- Turning floor of a mannequin's waist; it carries the spine, two actuators and the waist cover.
- Datum: the twist axis and the top of the bearing's inner ring; x left, y back.
- Inner ring: 41.5 mm across, six M3 threads on a 28 mm circle. The fixed outer ring, level with it, must not be touched.
- Drive shaft: 18 mm across, flats 9 mm apart facing front and back, rising 10 mm. It transmits 16 N m without play.
- Spine on top: two M6 screws at x ±27.
- Two lugs below, 16 mm wide, pointing diagonally forward, tops at height 1 mm. Each has M4 threads at (±37, −37) and (±44.8, −44.8). Each actuator pulls up to 500 N at (±66, −66).
- Cover: four M4 screws at (±11, −46) and (±13, 25).
- Ten a year.

One plate joins five neighbours at exact places, and ten a year suit milling from 6061, black anodised.

A boss 36 mm across and 1 mm high stands on the inner ring alone and keeps the plate off the fixed ring. The plate is 10 mm thick. At a lug's inner screw, an actuator's 500 N × 41 mm acts on about 23 mm of remaining width: 6 × 20,500 / (23 × 10²) = 53 MPa.

Two diagonal arms, 16 mm wide at their ends like the lugs, reach out over them and end short of the actuators' joints.

The shaft's flats enter a slot 9.06 mm wide. An M5 set screw from behind presses on one flat and takes out the play. A 10 mm notch in the rear edge lets it in and shortens its thread. The M3 heads are sunk, so the spine can stand flat over them.

CAD program (build123d, mm):

```python
"""Abdomen plate, drawn about the spine's universal joint on the twist axis: the top of the bearing's inner ring lies at z = -153."""

import math
from typing import NamedTuple
from build123d import *

X, Y, Z = Vector(1, 0, 0), Vector(0, 1, 0), Vector(0, 0, 1)
UP = (Align.CENTER, Align.CENTER, Align.MIN)
DOWN = (Align.CENTER, Align.CENTER, Align.MAX)
PIVOT_Z, WAIST_Z = 1045, 1366  # pelvis pivot and the spine's universal joint, above the floor
PITCH = {3: 0.5, 4: 0.7, 5: 0.8, 6: 1, 8: 1.25, 10: 1.5}
CLEARANCE = {3: 3.4, 4: 4.5, 5: 5.5, 6: 6.6, 8: 9, 10: 11}
CAP = {3: (5.5, 2.5), 4: (7, 3), 5: (8.5, 4), 6: (10, 5), 8: (13, 6), 10: (16, 8)}  # ISO 4762: head, key
SUNK = 2.24  # ISO 10642: head over thread diameter


class Bolts(NamedTuple):
    """Equal screws. Each place lies on the face that is screwed into, with z toward the head, which bears at grip."""
    places: list
    m: int
    grip: float
    length: float
    head: str = "cap"

    def at(self, *frames):
        return self._replace(places=[frame * place for frame in frames for place in self.places])


def facing(normal, *points):
    return [Plane(Vector(p), z_dir=normal).location for p in points]


def polar(radius, count, z=0.0, start=0.0):
    return [(radius * math.cos(a), radius * math.sin(a), z) for a in (math.radians(start + 360 * k / count) for k in range(count))]


def bore(places, d, top, bottom):
    with Locations(*[place * Pos(0, 0, bottom) for place in places]):
        Cylinder(d / 2, top - bottom, align=UP, mode=Mode.SUBTRACT)


def clear(bolts, well=0.0, start=0.0, room=1.0, series=CLEARANCE):
    """Clearance holes with the head's seat, and a counterbore of that depth above it."""
    d, head = series[bolts.m], SUNK * bolts.m
    bore(bolts.places, d, bolts.grip, start)
    if bolts.head == "sunk":
        with Locations(*[place * Pos(0, 0, bolts.grip) for place in bolts.places]):
            Cone(d / 2, head / 2, (head - d) / 2, align=DOWN, mode=Mode.SUBTRACT)
    if well:
        bore(bolts.places, CAP[bolts.m][0] + room, bolts.grip + well, bolts.grip)


def tapped(bolts, through=0.0):
    """Tapped holes through that thickness, or blind, with the core drilled on past the thread."""
    pitch = PITCH[bolts.m]
    depth = through or math.ceil(bolts.length - bolts.grip + 1.5 * pitch)
    bore(bolts.places, bolts.m, 0, -depth)
    if not through:
        bore(bolts.places, bolts.m - pitch, 0, -depth - math.ceil(2 * pitch))


def outline(*corners, on=Plane.XY):
    """A flat face through corners (u, v), or (u, v, radius) where they are rounded."""
    points, ends, edges = [Vector(*c[:2]) for c in corners], [], []
    for k, (p, corner) in enumerate(zip(points, corners)):
        come, go = (p - points[k - 1]).normalized(), (points[(k + 1) % len(points)] - p).normalized()
        reach = corner[2] * math.tan(math.radians(come.get_angle(go)) / 2) if corner[2:] else 0
        ends.append((p - come * reach, come, p + go * reach))
    for (_, _, last), (start, come, end) in zip(ends[-1:] + ends, ends):
        assert (start - last).dot(come) > -1e-6, f"no room for the radius at {start}"
        edges += [Edge.make_line(last, start)] if (start - last).length > 1e-6 else []
        edges += [Edge.make_tangent_arc(start, come, end)] if (end - start).length > 1e-6 else []
    return on * Face(Wire(edges))


def both_sides(*corners):
    """The corners of a right half, then those of its mirror image."""
    return [*corners, *((-u, *rest) for u, *rest in reversed(corners))]


class Slewing(NamedTuple):
    """A bolted crossed-roller ring."""
    inside: float
    outside: float
    width: float
    rollers: float
    holes: int
    inner_circle: float
    outer_circle: float
    m: int
    sink: float


WAIST_RING = Slewing(20, 70, 12, 41.5, 6, 28, 57, 3, 3.3)


def inner_holes(ring):
    return facing(Z, *polar(ring.inner_circle / 2, ring.holes, ring.width))


DRIVE_NOSE = 7
BRAKED_LENGTH = 72
BALL_SEAT = 14
BALL_LENGTH = 20
RELIEF = 3.25  # an inside corner that a 6 mm cutter finishes
PLATFORM_Z = 66
PLATFORM_T = 8
TAB_T = 5
TWIST_DRIVE = Pos(0, 0, PIVOT_Z + PLATFORM_Z + PLATFORM_T + 1 + BRAKED_LENGTH - WAIST_Z)
SEAT_D = 84
SEAT_T = 16
SHAFT_D = 18
SHAFT_FLATS = 9
RING_AT = TWIST_DRIVE * Pos(0, 0, SEAT_T - DRIVE_NOSE)
ABDOMEN_Z, WAIST_PLATE_T = RING_AT.position.Z + WAIST_RING.width + 1, 10
ABDOMEN_TOP = ABDOMEN_Z + WAIST_PLATE_T
STRUT_DROP, LUG_LENGTH, LUG_OUT = 15, 38, 7  # a lug holds each lower ball that far under the abdomen plate, and that far out from its arm
STRUT_LOW = Vector(66, -66, ABDOMEN_Z - STRUT_DROP)
STRUT_PIN = Vector(1, -1, 0).normalized()
SHAFT_SCREW = Plane((0, SHAFT_FLATS / 2, ABDOMEN_Z + WAIST_PLATE_T / 2), X, Y).location
ABDOMEN_BOLTS = Bolts(inner_holes(WAIST_RING), 3, WAIST_PLATE_T - 2.5, 16).at(RING_AT)
SPINE_BOLTS = Bolts(facing(Z, (-27, 0, ABDOMEN_TOP), (27, 0, ABDOMEN_TOP)), 6, 10, 20)
BAND_TABS = {"front": Bolts(facing(Z, (-11, -46, ABDOMEN_TOP), (11, -46, ABDOMEN_TOP)), 4, TAB_T, 12), "back": Bolts(facing(Z, (-13, 25, ABDOMEN_TOP), (13, 25, ABDOMEN_TOP)), 4, TAB_T, 12)}


def sided(v, s):
    return Vector(s * v.X, v.Y, v.Z)


def strut_arm(centre):
    """The two corners of an arm's end, which lies half a ball's length inward of the given centre."""
    end, across = centre - STRUT_PIN * BALL_LENGTH / 2, Z.cross(STRUT_PIN) * (BALL_SEAT / 2 + 1)
    return [tuple(corner)[:2] for corner in (end - across, end + across)]


STRUT_LUGS = [Plane(sided(STRUT_LOW - STRUT_PIN * BALL_LENGTH / 2, s), sided(STRUT_PIN, s), Z).location for s in (1, -1)]
LUG_BOLTS = Bolts(facing(Z, *[(x - LUG_LENGTH, 0, STRUT_DROP) for x in (7, 18)]), 4, WAIST_PLATE_T, 20)

with BuildPart() as plate:
    extrude(outline(*both_sides((18, -54, 6), (24, -50, 4), *strut_arm(STRUT_LOW - STRUT_PIN * LUG_OUT), (36, -22, 12), (36, 14, 10), (21, 33, 6), (5, 33, 2), (5, 21, RELIEF)), on=Plane.XY.offset(ABDOMEN_Z)), WAIST_PLATE_T, dir=Z)
    with Locations((0, 0, ABDOMEN_Z)):  # bears on the inner ring alone
        Cylinder(WAIST_RING.rollers / 2 - 2.75, 1, align=DOWN)
    with BuildSketch(Plane.XY.offset(ABDOMEN_TOP)):  # takes the twist shaft's flats
        RectangleRounded(SHAFT_D + 1.2, SHAFT_FLATS + 0.06, 1.7)
    extrude(amount=-WAIST_PLATE_T - 1, mode=Mode.SUBTRACT)
    bore([SHAFT_SCREW], 5, SEAT_D, 0)
    clear(ABDOMEN_BOLTS, well=WAIST_PLATE_T)
    for bolts in (SPINE_BOLTS, *BAND_TABS.values()):
        tapped(bolts, through=WAIST_PLATE_T)
    clear(LUG_BOLTS.at(*STRUT_LUGS))

result = plate.part
```
